This is the barrel of a small air cylinder, working at up to 1 MPa. Positions are from its rear face.
- A piston for a 32 mm bore runs between 7.5 and 52.5 mm. A front collar starts at 53.5 mm with a 28 mm nose and fills the bore, 31.9 mm across, from 55 to 63 mm, where a lock housing bolts on.
- An end plug is put in from the front. Its 31.9 mm shoulder, chamfered to 31.7 mm, must stop at 2 mm; its 30 mm spigot points rearward. It takes blows of 2.2 kN.
- Two G1/8 ports on top feed the bore at 7.5 and 52.5 mm.
- On a 34 mm square, rear fasteners have 8 mm heads from 1.2 to 17.2 mm and M5 shanks to 32.2 mm. Front M5 screws enter 14.3 mm.
- Switches: 4 mm round beside the ports; on the other sides, rail types with a foot 6 x 1.5 mm and a 4.5 mm neck.
- Room: 50 mm wide, 60 mm high.
- 3,000 a year.

Grooves and rails run the full length, so an extrusion in 6063-T6 gives them for the price of a die. Ends, bore, ports and corner holes are machined, and the honed bore is hard anodised for the piston.

The body is 45 mm square. The wall under the rails is 3.7 mm, where 1 MPa makes only 16 / 3.7 = 4.3 MPa of hoop stress.

A G1/8 port needs a hole 10.2 mm deep, but a plain square leaves 22.5 − 16 = 6.5 mm above the bore. A 14 mm wide rib therefore raises the port face to 27 mm from the axis, and a 3 mm passage goes on into the bore.

The bore stops 2 mm from the rear and leaves a lip with a 30 mm opening. The plug bears on it from 30 to 31.7 mm, or 82 mm², so the blow makes 27 MPa.

Round grooves of 4.3 mm with a 3.2 mm mouth hold the round switches. The rails have a 6.2 mm slot and a 4.6 mm mouth.

CAD program (build123d, mm):

```python
"""Cylinder tube. Extruded barrel, bored from the front down to the lip that keeps the closure in."""

import math
from build123d import *

BORE = 32
EDGE = 0.2  # broken edge
LEAD = 0.5  # lead-in for seals and spigots
RAMP_ANGLE = 30  # lead-in for sliding seals
RAMP = math.tan(math.radians(RAMP_ANGLE))
SIDE = 45
HALF = SIDE / 2
TOP = 27  # axis to the port face
CORNER_CIRCLE = 60
MOUNT_PITCH = 34
TIE_HOLE, TIE_CORE = 5.3, 4.2  # clearance and tapping hole for M5
NUT_SEAT = 8.2
PROFILE_R = 0.3
TUBE_L = 63
PORT_RIB = 14
PORT_RIB_FOOT = 14.7
SWITCH_GROOVE_D = 4.3  # takes a 4 mm round-groove switch
SWITCH_GROOVE_MOUTH = 3.2
SWITCH_GROOVE_PITCH = 20.4
SWITCH_GROOVE_Y = 19.6
RELIEF_DEPTH = 2.8
RELIEF_FLOOR = 22.8
RAIL_W = 8.2  # switch rail on both sides and underneath
RAIL_H = 2.7
RAIL_SLOT = 6.2
RAIL_MOUTH = 4.6
RAIL_LIP = 1
REAR_RECESS_D = 31
LIP_D, LIP_T = REAR_RECESS_D - 2 * LEAD, 2  # machined shoulder on which the air and the piston press the closure
PORT_Z = (7.5, TUBE_L - 10.5)
PORT_D = 9.728
PORT_CORE = 8.8
PORT_FULL_THREAD, TAP_LEAD = 7.4, 1.4  # ISO 16030, cut by a bottoming tap
PORT_THREAD_DEPTH = PORT_FULL_THREAD + TAP_LEAD
PORT_DEPTH = 10.2  # with room under the tap
PORT_MOUTH = 10.5
PORT_PASSAGE = 3
LOCK_L = 32
SLEEVE_L = 16
SLEEVE_SUNK_REAR, SLEEVE_SUNK_FRONT = 1.2, 0.3
TIE_D = 5
TIE_PITCH = 0.8
TIE_L = 46
STUD_L = 31
NECK_DEPTH = 2  # clears the sleeve nut's neck
REAR_SEAT_DEPTH = SLEEVE_SUNK_REAR + SLEEVE_L
REAR_TAP_DEPTH = SLEEVE_SUNK_REAR + STUD_L + 3 * TIE_PITCH
FRONT_TAP_DEPTH = SLEEVE_SUNK_FRONT + TIE_L - LOCK_L + 3 * TIE_PITCH


def step(d, z0, z1, rear=0.0, front=0.0):
    """One diameter of a contour from z0 to z1, chamfered at either end; a bore's chamfers are negative."""
    start = [(d - 2 * rear, z0), (d, z0 + abs(rear))] if rear else [(d, z0)]
    end = [(d, z1 - abs(front)), (d - 2 * front, z1)] if front else [(d, z1)]
    return start + end


def section(points):
    """A closed half section through (diameter, z) points."""
    with BuildSketch(Plane.XZ) as half:
        Polygon(*[(d / 2, z) for d, z in points], align=None)
    return half.sketch


def contour(points):
    """The half section between a turned contour and the axis."""
    return section([(0, points[0][1]), *points, (0, points[-1][1])])


def port_plane(x, z):
    """On the port face, looking out of it."""
    return Plane((x, TOP, z), x_dir=(1, 0, 0), z_dir=(0, 1, 0))


def body_square(relief_depth, relief_floor, hole):
    """The square with cut corners and tie holes, relieved on both sides and underneath."""
    with BuildSketch() as square:
        Rectangle(SIDE, SIDE)
        Circle(CORNER_CIRCLE / 2, mode=Mode.INTERSECT)
        with PolarLocations(HALF - relief_depth / 2, 3, start_angle=180, angular_range=270):
            Trapezoid(relief_floor + 2 * relief_depth, relief_depth, 45, rotation=90, mode=Mode.SUBTRACT)
        with GridLocations(MOUNT_PITCH, MOUNT_PITCH, 2, 2):
            Circle(hole / 2, mode=Mode.SUBTRACT)
    return square.sketch


def tube_profile():
    floor = HALF - RELIEF_DEPTH
    with BuildSketch() as profile:
        add(body_square(RELIEF_DEPTH, RELIEF_FLOOR, TIE_CORE))
        Polygon((PORT_RIB_FOOT / 2, HALF), (PORT_RIB / 2, TOP), (-PORT_RIB / 2, TOP), (-PORT_RIB_FOOT / 2, HALF), align=None)
        with PolarLocations(floor, 3, start_angle=180, angular_range=270):
            Rectangle(RAIL_H, RAIL_W, align=(Align.MIN, Align.CENTER))
            Rectangle(RAIL_H - RAIL_LIP, RAIL_SLOT, align=(Align.MIN, Align.CENTER), mode=Mode.SUBTRACT)
            Rectangle(RAIL_H, RAIL_MOUTH, align=(Align.MIN, Align.CENTER), mode=Mode.SUBTRACT)
        with Locations(*[(side * SWITCH_GROOVE_PITCH / 2, SWITCH_GROOVE_Y) for side in (-1, 1)]):
            Circle(SWITCH_GROOVE_D / 2, mode=Mode.SUBTRACT)
            Rectangle(SWITCH_GROOVE_MOUTH, HALF - SWITCH_GROOVE_Y, align=(Align.CENTER, Align.MIN), mode=Mode.SUBTRACT)
        fillet(profile.face().outer_wire().vertices(), PROFILE_R)
    return profile.sketch


with BuildPart() as tube:
    extrude(tube_profile(), TUBE_L)
    revolve(contour(step(LIP_D, 0, LIP_T, rear=-LEAD) + step(BORE, LIP_T, TUBE_L - LEAD / RAMP) + [(BORE + 2 * LEAD, TUBE_L)]),
            Axis.Z, mode=Mode.SUBTRACT)
    with Locations(Plane.XY.reverse()), GridLocations(MOUNT_PITCH, MOUNT_PITCH, 2, 2):
        CounterSinkHole(NUT_SEAT / 2, NUT_SEAT / 2 + EDGE, REAR_SEAT_DEPTH, 90)
        Hole(TIE_HOLE / 2, REAR_SEAT_DEPTH + NECK_DEPTH)
        Hole(TIE_D / 2, REAR_TAP_DEPTH)
    with Locations((0, 0, TUBE_L)), GridLocations(MOUNT_PITCH, MOUNT_PITCH, 2, 2):
        CounterSinkHole(TIE_D / 2, TIE_D / 2 + EDGE, FRONT_TAP_DEPTH, 90)
    with Locations(*[port_plane(0, z) for z in PORT_Z]):
        CounterSinkHole(PORT_D / 2, PORT_MOUTH / 2, PORT_THREAD_DEPTH, 90)
        Hole(PORT_CORE / 2, PORT_DEPTH)
        Hole(PORT_PASSAGE / 2, TOP)

result = tube.part
```
